Design the upper cross member of a chiller's front frame, above the door opening.

Positions in mm from the floor under the middle of the frame; x right, y rearward, z up.

- Two uprights of 1 mm stainless sheet stand at either side, front faces at y = 0, inner edges at x = ±320, tops at z = 1,229.6.
- The upper door hinge is screwed through the left upright at x = -364 and -334, z = 1,222, and needs that sheet whole.
- The roof's underside is at z = 1,229.6.
- A steel sealing strip, z 1,164 to 1,188, is welded to the front face and needs at least 12 mm of lap.
- A catch, x ±280, z 1,211 to 1,226, is welded to the front face and holds 20 N of cover.
- Keep below z = 1,172 free for a heater.
- Foam fills the space behind. Joints below z = 1,210 are seen and washed.
- 1,500 a year.

An angle does this job: a front face for the strip and catch, and a flange for the roof. I fold it from 1 mm stainless 304, which matches the uprights for welding and resists the cleaners.

The front face is 56 mm high, from z = 1,173.6 to 1,229.6. That leaves the heater's room free and gives the sealing strip 14.4 mm of lap. The top flange runs 20 mm back under the roof for spot welds.

Where the joints with the uprights are seen, the ends spread outward at 45 degrees, like a picture frame. The mitre stops after 38 mm, at z = 1,211.6, just behind the cover's edge. If it ran on to the top, it would cut away the upright's sheet at both hinge screws. Above it the ends are square at x = ±320.

The outline is laser cut, so the stepped ends need no tool, and one bend finishes the piece.

CAD program (OpenSCAD, mm):

```openscad
// Head.

$fn = 96;

SKIN = 0.8;
SHEET = 1;
FLANGE = 20;
TOP = 1232;
ROOF = TOP - 2 * SKIN;
FRAME_X = 320;
HEAD_H = 56;
FRAME_MITRE = 38;

high = ROOF - SKIN;
low = high - HEAD_H;
bend = 2 * SHEET; // outside radius of the bend

// Points of a quarter arc about the centre of the bend
function bend_arc(r, from, to) = [
    for (i = [0 : $fn / 4])
        let (a = from + (to - from) * i / ($fn / 4))
            [bend + r * cos(a), high - bend + r * sin(a)]
];

// Folded sheet: a flange on top and a face down the front
module head() {
    translate([-FRAME_X, 0, 0])
        rotate([90, 0, 90])
            linear_extrude(2 * FRAME_X)
                polygon(concat(
                    [[FLANGE, high]],
                    bend_arc(bend, 90, 180),
                    [[0, low], [SHEET, low]],
                    bend_arc(bend - SHEET, 180, 90),
                    [[FLANGE, high - SHEET]]
                ));
}

// The head's ends, mitred into the stiles.
module head_mitres() {
    translate([0, SHEET, 0])
        rotate([90, 0, 0])
            linear_extrude(SHEET)
                polygon([
                    [FRAME_X, low],
                    [FRAME_X + FRAME_MITRE, low + FRAME_MITRE],
                    [-FRAME_X - FRAME_MITRE, low + FRAME_MITRE],
                    [-FRAME_X, low],
                ]);
}

union() {
    head();
    head_mitres();
}
```
